- Covers the left side of a toaster's feed deck, beside the open belt, and lets cooling air out.
- Datum: x from the belt's middle, y from the back (negative forward), z from the counter.
- Chamber wall inside it: x -137 to -138.5, top edge z 329. Its lower flange reaches x -159, with M4 threads at x -151, y -535 and -660.
- Deck underside: slopes 9° down toward the body from y -703, z 263.
- Front: a nose with its side at x -173 and its top at z 330 begins at y -703.
- Rear: a panel leaning back 15°, at y -471 where z is 328. Air enters through it.
- Belt: edge x -116, top z 315.5. Keep a 240 mm wide feed opening.
- A light beam crosses at y -570, z 321.
- A cook leans on top with 150 N. 1,500 a year.

The lean decides the section. The top sheet lies directly on the wall's edge at z 329, so the 150 N passes into the wall and the arm can be 1 mm 304 stainless.

Three bends make it: outer side to top, top to an inner lip, and side to a bottom flange that is screwed up to the wall's flange. The top is 53 mm wide and ends at the 240 mm opening. The lip hangs 17 mm, to 2.5 mm below the belt's top, and narrows the gap between belt and wall from 21 to 4 mm. A 7 mm hole in it passes the light beam.

Air leaves by 24 louvres in the side, each 26 × 9 mm and 3 mm deep. They are pressed inward, so nothing stands out to catch a sleeve. The turret punch forms them with one tool and cuts the outline too. Webs of 6.5 and 3.7 mm are left between them.

CAD program (CadQuery, mm):

```python
"""Left arm. x = 0 is its outer side, at x -173 from the belt's middle; y and z are as in the brief."""

from math import cos, dist, radians, sin, tan
import cadquery as cq

SKIN = 1
HEIGHT = 457
TOP_DEPTH = 437
LEAN = 15
CHAMBER = 137
OPENING = 120
DECK, DECK_TOP, DECK_SLOPE, DECK_LIP = 173, 330, 9, 17
SEAM = -703
NOSE_BOTTOM = 263
LOUVRE_L, LOUVRE_W, LOUVRE_H = 26, 9, 3
LOUVRES = [(-517 - 32.5 * column, 314 - 12.7 * row) for column in range(6) for row in range(4)]
BEAM_AT = (-570, 321)
PANEL_HOLE = 5
DOWN = (0, -sin(radians(DECK_SLOPE)), -cos(radians(DECK_SLOPE)))
ALONG = (0, -cos(radians(DECK_SLOPE)), sin(radians(DECK_SLOPE)))
SOFFIT = cq.Plane(origin=(0, SEAM, NOSE_BOTTOM), xDir=(1, 0, 0), normal=DOWN)


def front(z, inset=0):
    """(y, z) on the leaning front, or inset behind it."""
    return -TOP_DEPTH - (HEIGHT - z) * tan(radians(LEAN)) + inset / cos(radians(LEAN)), z


def soffit(y, inset=0):
    """(y, z) on the deck's sloping underside, or inset above it."""
    return y, NOSE_BOTTOM + (SEAM - y) * tan(radians(DECK_SLOPE)) + inset / cos(radians(DECK_SLOPE))


def arm_root(behind, above):
    """(y, z) where the deck's underside meets the front."""
    y = SEAM
    for _ in range(8):
        y = front(soffit(y, above)[1], behind)[0]
    return soffit(y, above)


ARM_SCREWS = [(SEAM - y) / cos(radians(DECK_SLOPE)) for y in (-535, -660)]  # along the soffit from the seam
ARM_SCREW_X = 151

gap, edge = SKIN - 0.5, 2.5 * SKIN
root_top, root_bottom, tip = front(DECK_TOP - edge, gap), arm_root(gap, edge), soffit(SEAM + 0.4, edge)
width = DECK - OPENING
leg = DECK - CHAMBER - 3
bend = 2 * SKIN  # outside radius

# side panel
part = (
    cq.Workplane("YZ")
    .polyline([root_top, (SEAM, root_top[1]), tip, root_bottom])
    .close()
    .extrude(SKIN)
)

# top, with its lip
top = (
    cq.Workplane("XZ", origin=(0, root_top[0], 0))
    .moveTo(width, DECK_TOP - DECK_LIP)
    .lineTo(width, DECK_TOP - bend)
    .tangentArcPoint((-bend, bend))
    .lineTo(bend, DECK_TOP)
    .tangentArcPoint((-bend, -bend))
    .lineTo(0, root_top[1])
    .lineTo(SKIN, root_top[1])
    .lineTo(SKIN, DECK_TOP - bend)
    .tangentArcPoint((SKIN, SKIN))
    .lineTo(width - bend, DECK_TOP - SKIN)
    .tangentArcPoint((SKIN, -SKIN))
    .lineTo(width - SKIN, DECK_TOP - DECK_LIP)
    .close()
    .extrude(root_top[0] - SEAM)
)

# flange along the sloping underside
flange = (
    cq.Workplane(cq.Plane(origin=(0, *root_bottom), xDir=DOWN, normal=ALONG))
    .moveTo(0, 0)
    .lineTo(edge - bend, 0)
    .tangentArcPoint((bend, bend))
    .lineTo(edge, leg)
    .lineTo(edge - SKIN, leg)
    .lineTo(edge - SKIN, bend)
    .tangentArcPoint((-SKIN, -SKIN))
    .lineTo(0, SKIN)
    .close()
    .extrude(dist(root_bottom, tip))
)
part = part.union(top).union(flange)

screws = (
    cq.Workplane(SOFFIT)
    .pushPoints([(DECK - ARM_SCREW_X, s) for s in ARM_SCREWS])
    .circle(PANEL_HOLE / 2)
    .extrude(3.5, both=True)
)
beam = (  # for the light beam
    cq.Workplane("YZ", origin=(width, 0, 0))
    .moveTo(*BEAM_AT)
    .circle(7 / 2)
    .extrude(3.5, both=True)
)
part = part.cut(screws).cut(beam)


def louvres(depth):
    """Wedges that start at depth and are highest at the top."""
    return (
        cq.Workplane(cq.Plane(origin=(depth, 0, 0), xDir=(0, 1, 0), normal=(0, 0, -1)))
        .pushPoints([(y, 0, -z) for y, z in LOUVRES])
        .wedge(
            LOUVRE_L, LOUVRE_H, LOUVRE_W, LOUVRE_H, 0, LOUVRE_L - LOUVRE_H, 0,
            centered=(True, False, True), combine=False,
        )
    )


# pressed inward, open at the top
part = part.union(louvres(SKIN)).cut(louvres(0))

result = part
```
